- Guides one corner of the sealing pane in a vacuum oven's door, and passes a spring's force to the glass. The chamber behind runs at up to 200 °C.
- Post: 8 mm diameter. The spool slides on it; a shoulder, 11 mm across its end, stops it.
- Spring: 16 mm outside, 57.5 N, on the user's side.
- Glass: 18 to 20 mm thick, with a corner scallop of R20 centred 7 mm outward from the post in both directions. A 1.5 mm silicone pad lies on each side, the rear one on a washer that stops the glass.
- Travel: 5 mm, and one side of the pane may lead the other; posts are 512 mm apart.
- Room: a 36 mm wide channel round the post.
- Loads: the lower two carry 12.8 x 9.81 / 2 = 63 N each. A forced handle may press an estimated 840 N on the shoulder.
- 2400 a year.

PEEK withstands the heat beside a 200 °C chamber, slides dry on the steel post and is softer than the glass it carries. The spool is turned from rod.

It has one flange only, 33 mm across and 6 mm thick. The spring presses the glass against whatever lies behind it, so panes of 18 and 20 mm both fit. At its deepest the flange laps at least 5 mm over the glass, and it clears the 36 mm channel.

The 18 mm core runs 18 mm past the flange. Pad and thinnest glass make 19.5 mm, so the core ends inside the glass and cannot reach the rear washer's pad first. Its tapered end leads the pane on.

The bore is 8.3 mm. Over its 23 mm of plain length that allows 0.3 / 23 x 512 = 6.7 mm of tilt across the pane, more than its 5 mm travel.

On the shoulder, 840 N gives 840 / 11.7 mm² = 72 MPa. Whether hot PEEK bears that is to be tested.

The same 840 N sets the flange's thickness. The pane ends 4 mm outward of the post, so the glass covers only the third of the flange toward the pane's middle. The load acts some 5 mm outside the core and bends 19 mm of the flange's root. A 3 mm flange would see 840 x 5 x 6 / (19 x 3²) = 147 MPa; PEEK's tensile strength is about 100 MPa cold, and much less hot. At 6 mm it is 840 x 5 x 6 / (19 x 6²) = 37 MPa. Whether hot PEEK bears the 37 MPa is to be tested together with the shoulder.

The 3 mm more of flange lie on the user's side. The post's designer is asked to move the shoulder 3 mm toward the user, to 11.5 mm from the door rail's web, and the spring's designer to make the spring 3 mm shorter, 25.5 mm free, so that it still presses with 57.5 N.

The model, in OpenSCAD:

```openscad
// Pane spool. The pane lies on its one flange, so the spring takes up the glass's 18 to 20. Its bore is wide, so that the pane can tilt

$fn = 96;

POST_D = 8;
SPOOL_CORE = 18;
SPOOL_D = 33;
SPOOL_LIP = 6;
SPOOL_H = 24;
SPOOL_BORE = POST_D + 0.3;

// Revolves a closed profile of (diameter, z) about Z.
module turned(profile) {
    rotate_extrude()
        polygon([for (p = profile) [p[0] / 2, p[1]]]);
}

turned([
    [SPOOL_BORE, 1],
    [SPOOL_BORE + 2, 0],
    [SPOOL_D, 0],
    [SPOOL_D, SPOOL_LIP],
    [SPOOL_CORE, SPOOL_LIP],
    [SPOOL_CORE, SPOOL_H - 2],
    [SPOOL_CORE - 3, SPOOL_H],
    [SPOOL_BORE, SPOOL_H]
]);
```
